- Seals a lid onto a motor's terminal box.
- Datum: the centre of the box's rim.
- Rim: 86 x 58 mm outside, with walls 3 mm thick. Round posts of 4.6 mm radius stand at the screws, x ±38, y ±24 mm.
- The lid touches the rim only at four corner feet. Each covers the corner inward to x 35, y 21 mm, with a 3 mm inner radius about the screw. Elsewhere a gap of 0.8 mm stays open.
- The screw holes pass through the feet and aren't sealed.
- Coolant mist and oil; IP65; up to 110 °C.
- The lid comes off in service, so the seal must find its own place.
- Quantity: 5,000 a year.

Unsealed screw holes decide the path: the gasket has to pass inside them. It follows the straight rims at the edge, then bends inward round each foot.

The feet also locate it. They hang from the lid, so it lies loose on the rim until they drop in. From then on 0.25 mm of play to each of the four keeps it in place, and it needs no glue or holes. Lay it flush with the rim's outer edge, and see that no foot stands on it before the screws are tightened. The strip is 3 mm wide, as wide as the wall under it.

A 1 mm sheet in the 0.8 mm gap is squeezed by a fifth, fixed by the metal feet. NBR of 50 Shore A stands oil and coolant, but common grades last only to about 100 °C. For 110 °C the sheet must be a peroxide-cured grade rated for 120 °C, or it hardens and loses its squeeze. A steel-rule die cuts the outline in one stroke.

The weak spot is at the posts. There the strip runs from 3.25 to 6.25 mm round the screw, but the post ends at 4.6, so only about 1.4 mm of its width bears. That's where a spray test should look first.

The model, in build123d:

```python
"""Lid gasket. It runs inside the screws, and the lid's feet locate it."""

from build123d import *

BOX_L = 86
BOX_W = 58
BOX_R = 5
GASKET_T = 1
GASKET_W = 3
GASKET_PLAY = 0.25
FOOT_R = 3  # under the lid's corners, outside its gasket
LID_SCREW_X = BOX_L / 2 - BOX_R
LID_SCREW_Y = BOX_W / 2 - BOX_R


def corners(x, y):
    return [(x, y), (-x, y), (-x, -y), (x, -y)]


def lid_feet(grown=0.0):
    """The four corners of the lid, each from a round about its screw out past the edge."""
    reach = 2 * BOX_R
    with BuildSketch() as sketch:
        with Locations(*corners(LID_SCREW_X + reach - FOOT_R, LID_SCREW_Y + reach - FOOT_R)):
            RectangleRounded(2 * (reach + grown), 2 * (reach + grown), FOOT_R + grown)
    return sketch.sketch


with BuildSketch() as opening:
    Rectangle(BOX_L - 2 * GASKET_W, BOX_W - 2 * GASKET_W)
    add(lid_feet(GASKET_PLAY + GASKET_W), mode=Mode.SUBTRACT)
with BuildPart() as gasket:
    with BuildSketch():
        Rectangle(BOX_L, BOX_W)
        add(lid_feet(GASKET_PLAY), mode=Mode.SUBTRACT)
        add(opening.sketch, mode=Mode.SUBTRACT)
    extrude(amount=GASKET_T)

result = gasket.part
```
